- Closes one end of a splash tray and carries one end of its spray screen. Each tray has one at the front and one at the back, so 120 are needed a year.
- Datum: the lower left corner of the tray's end profile.
- Tray profile to close: floor 645 mm long, left lip 11 mm high, right rim 54 mm high, sheet 1.52 mm, outside bend radius 3 mm.
- Screen, 859 mm long between the two ends: its top flange lies 202 mm up and is 27 mm wide from x 0. Its front drops 68 mm at x 0, then turns inward to x 12, 127 mm up.
- The back one also holds two square M8 nuts, 14 mm across, on its inner face at (18, 176) and (404, 32), for a clip-on shield.
- Emulsion runs against it and must not leak out. The screen gets knocked along x.

The part has to be tight along the tray and stiff where it holds the screen. A flat plate of 1.52 mm DC01 does both. It is laser cut without bends, so the same piece fits either end.

The lower edge follows the tray's profile, with 3 mm corners over its bends. The seam is welded from lip to rim, dressed flush and leak-tested before powder coating, since a leak found later would mean grinding off the coating.

At the left an ear rises to 202 mm. It is 27 mm wide at the top, like the screen's flange, and widens to 119 mm at rim height. The broad foot braces the screen against knocks along x. The slope leaves 74 mm of plate at the screen's lower edge and 43 mm at the upper nut. The rest is 54 mm high, level with the tray's rim, and takes the lower nut.

CAD program (OpenSCAD, mm):

```openscad
// Tray cheek. Closes an end of the tray, bends and all. The seam is welded tight
// from lip to rim, dressed flush and leak-tested before coating.
// The datum, the profile's lower left corner, lies at x = -300, z = 0; y = 0 is the middle of the sheet.

$fn = 96;

SHEET = 1.52;  // 16 gauge, bent at a radius of one thickness
FOLD = 2 * SHEET;  // outside radius of a bend

TRAY_X = [-300, 345];
TRAY_RIM = 54;
EAR_H = 202;
EAR_TOP = 27;
EAR_FOOT = 119;
EAR_FILLET = 2;  // where the ear meets the rim

x0 = TRAY_X[0];
x1 = TRAY_X[1];

// Tray end, with its bottom corners rounded to the folds
module tray_end() {
    hull() {
        for (x = [x0 + FOLD, x1 - FOLD])
            translate([x, FOLD]) circle(r = FOLD);
        translate([x0, FOLD]) square([x1 - x0, TRAY_RIM - FOLD]);
    }
}

// Ear, running down into the tray end
module ear() {
    polygon([
        [x0, FOLD],
        [x0 + EAR_FOOT, FOLD],
        [x0 + EAR_FOOT, TRAY_RIM],
        [x0 + EAR_TOP, EAR_H],
        [x0, EAR_H]
    ]);
}

module cheek() {
    rotate([90, 0, 0])
        linear_extrude(height = SHEET, center = true)
            offset(r = -EAR_FILLET) offset(delta = EAR_FILLET) {
                tray_end();
                ear();
            }
}

cheek();
```
